The front of a robot vacuum rests on one swivelling caster, and this is its roller. It turns on a fixed 3 mm steel pin, 10 mm above the floor, between two fork cheeks 12.8 mm apart. Usually it carries about 10 N, but for a moment it can take the whole robot's 36 N as the front drops off a sill. At 0.3 m/s it turns at about 290 rpm, through grit, hair and water, and nobody will oil it. It must not mark wooden floors when the caster swivels. The yearly need is 30,000.

With no oil and a plain steel pin, the material has to be its own bearing. Acetal slides well on steel, takes up hardly any water, and can be injection moulded in one piece.

The axle's height sets the radius at 10 mm. The roller is 12 mm wide, which leaves 0.4 mm to each cheek. Its tread is crowned, falling to 8.7 mm at the edges, so it has no sharp edge to scrape the floor as the caster swivels.

The bore is 3.2 mm in the middle and opens to 3.36 mm at both ends, so that two core halves can be drawn out. The hub keeps the full 12 mm length. But as the bore opens toward its ends, a new roller bears on the pin only near the middle. On 2 mm of length the 36 N makes 36 / (3 x 2) = 6 MPa, which acetal easily stands for a moment. As the middle wears, the contact grows longer: after 0.04 mm it is 6 mm, and the 36 N makes 36 / (3 x 6) = 2 MPa.

Ring-shaped recesses from both sides leave a 2 mm web. Solid, the roller would cool slowly and sink out of round.

CAD program (build123d, mm):

```python
"""Caster roller. Its axle stands upright here, along z, and z = 0 is the middle of its width."""

from build123d import *

CASTER_R = 10
CASTER_W = 12


def turned(profile, start=0, sweep=360, at=(0, 0)):
    """A profile of (r, z) revolved about an upright axis."""
    return Pos(*at) * Rot(0, 0, start) * Solid.revolve(Face(Wire.make_polygon([(r, 0, z) for r, z in profile])), sweep, Axis.Z)


def cut(*solids):
    add(list(solids), mode=Mode.SUBTRACT)


def web(z0, z1, inner, outer):
    """The recess that thins the roller to its web, from its face at z0."""
    return turned([(inner, z0), (outer, z0), (outer - 0.3, z1), (inner + 0.3, z1)])


half = CASTER_W / 2
with BuildPart() as roller:
    with BuildSketch(Plane.XZ):
        with BuildLine():
            ThreePointArc((CASTER_R - 1.3, -half), (CASTER_R, 0), (CASTER_R - 1.3, half))
            Polyline((CASTER_R - 1.3, half), (1.68, half), (1.6, 0), (1.68, -half), (CASTER_R - 1.3, -half))
        make_face()
    revolve(axis=Axis.Z)
    cut(web(half, 1, 3.2, CASTER_R - 2.7), web(-half, -1, 3.2, CASTER_R - 2.7))

result = roller.part
```
